The last gear of a toy truck's wheel drive has to turn the wheel's shaft. Its peak torque is 0.07 N m, at up to 666 rpm and in both directions, with hard reversals.

Use the shoulder on the shaft as zero and count inward along the shaft. From there the shaft has a knurled seat, 4 mm across and 7.2 mm long; outward it is 5 mm thick. The driving pinion is acetal with 12 teeth, module 0.5, 20°, profile shift +0.4, at a centre distance of 11.55 mm. The ratio is 12:34. Its teeth run from -1.1 to 5.0 mm. Beyond 5.0 mm it has a collar as thick as its teeth, and from 7.8 mm a disc 14.8 mm across on the same axis. The housing leaves a radius of 9.3 mm around the shaft.

Greased, unsealed, room air. Quantity: 120,000 a year.

The teeth see 8.2 N (0.07 / 0.0085). I make them 4.2 mm wide, which at module 0.5 and a form factor of 0.3 gives 13 MPa, low for PA6. Nylon also runs well against the acetal pinion. It swells in room air, so the teeth are thinned by 0.06 mm to keep some backlash.

Torque reaches the shaft through a press fit alone, 35 N at the seat's surface. The bore is 3.92 mm on the 4 mm knurl. A 7.6 mm hub extends the gear inward, so that it grips nearly the whole seat, not just the width of the teeth. A small collar on the other side meets the shoulder, which sets the gear's place.

The teeth start 0.4 mm from the shoulder and end 0.4 mm short of the pinion's collar. A ring-shaped groove, 2.2 mm deep, thins the thick middle of the wheel, so it shrinks more evenly and the teeth stay round. The gate is on the hub's free end.

CAD program (CadQuery, mm):

```python
"""Output gear. z runs outward along the shaft, whose shoulder is at z = 21.2; the brief counts inward from there."""

import math
import cadquery as cq

SIDES = (-1, 1)
MODULE = 0.5
SHIFT = 0.4
TOOTH_THINNING = 0.06  # off the wheels' teeth, so that backlash is left when the nylon has swollen
STAGES = ((10, 28), (10, 28), (12, 34))
OUTPUT_X = (14, 16.6, 20.8, 21.2)  # hub, wheel, the wheel's outer face, end
GEAR_SEAT_D = 4


def tan(degrees):
    return math.tan(math.radians(degrees))


def polar(radius, degrees):
    return radius * math.cos(math.radians(degrees)), radius * math.sin(math.radians(degrees))


def turned(profile):
    """A profile of (radius, z) revolved about z."""
    return cq.Workplane("XZ").polyline(profile).close().revolve(360, (0, 0, 0), (0, 1, 0))


def post(tip, root, diameter, draft=0.75):
    """A round boss, which has its diameter at the tip and grows toward the root."""
    return turned([(0, tip), (diameter / 2, tip), (diameter / 2 + abs(root - tip) * tan(draft), root), (0, root)])


def tip_radius(teeth, shift):
    """Pinions are topped; wheels have long teeth, so that the mesh outlasts play and moulding."""
    return MODULE * (teeth / 2 + 1 + shift + (-0.05 if shift > 0 else 0.15))


def gear_sketch(teeth, shift, z):
    """Involute teeth of 20 degrees. On the y axis a pinion has a tooth and a wheel a gap."""
    pitch, pressure = MODULE * teeth / 2, math.radians(20)
    base, root, tip = pitch * math.cos(pressure), pitch - MODULE * (1.25 - shift), tip_radius(teeth, shift)
    thickness = MODULE * (math.pi / 2 + 2 * shift * math.tan(pressure)) - (TOOTH_THINNING if shift < 0 else 0)

    def half_angle(r):
        roll = math.acos(min(base / r, 1))
        return math.degrees(thickness / (2 * pitch) + math.tan(pressure) - pressure - math.tan(roll) + roll)

    radii = [base + (tip - base) * f for f in (0, 0.1, 0.35, 0.65, 1)]
    outline = cq.Workplane("XY", origin=(0, 0, z))
    for k in range(teeth):
        at = 90 + 360 * (k + (shift < 0) / 2) / teeth
        rising, falling = [[polar(r, at + side * half_angle(r)) for r in radii] for side in SIDES]
        falling.reverse()
        after = at + 360 / teeth - half_angle(base)
        outline = outline.lineTo(*rising[0]) if k else outline.moveTo(*rising[0])
        outline = (
            outline.spline(rising[1:], includeCurrent=True)
            .lineTo(*falling[0])
            .spline(falling[1:], includeCurrent=True)
            .lineTo(*polar(root, at + half_angle(base) + 15 / teeth))
            .lineTo(*polar(root, after - 15 / teeth))
        )
    return outline.close()


def eased_bore(diameter, start, end, lead=0.3):
    r = diameter / 2
    return turned([(0, start), (r + lead, start), (r, start + lead), (r, end - lead), (r + lead, end), (0, end)])


hub, wheel, face, end = OUTPUT_X
result = (
    gear_sketch(STAGES[2][1], -SHIFT, wheel)
    .extrude(face - wheel)
    .union(post(hub, wheel, 7.6))
    .union(post(end, face, 7.6))
    .cut(turned([(4, face + 1), (4.2, face - 2.2), (6, face - 2.2), (6.2, face + 1)]))
    .cut(eased_bore(GEAR_SEAT_D - 0.08, hub, end))
)
```
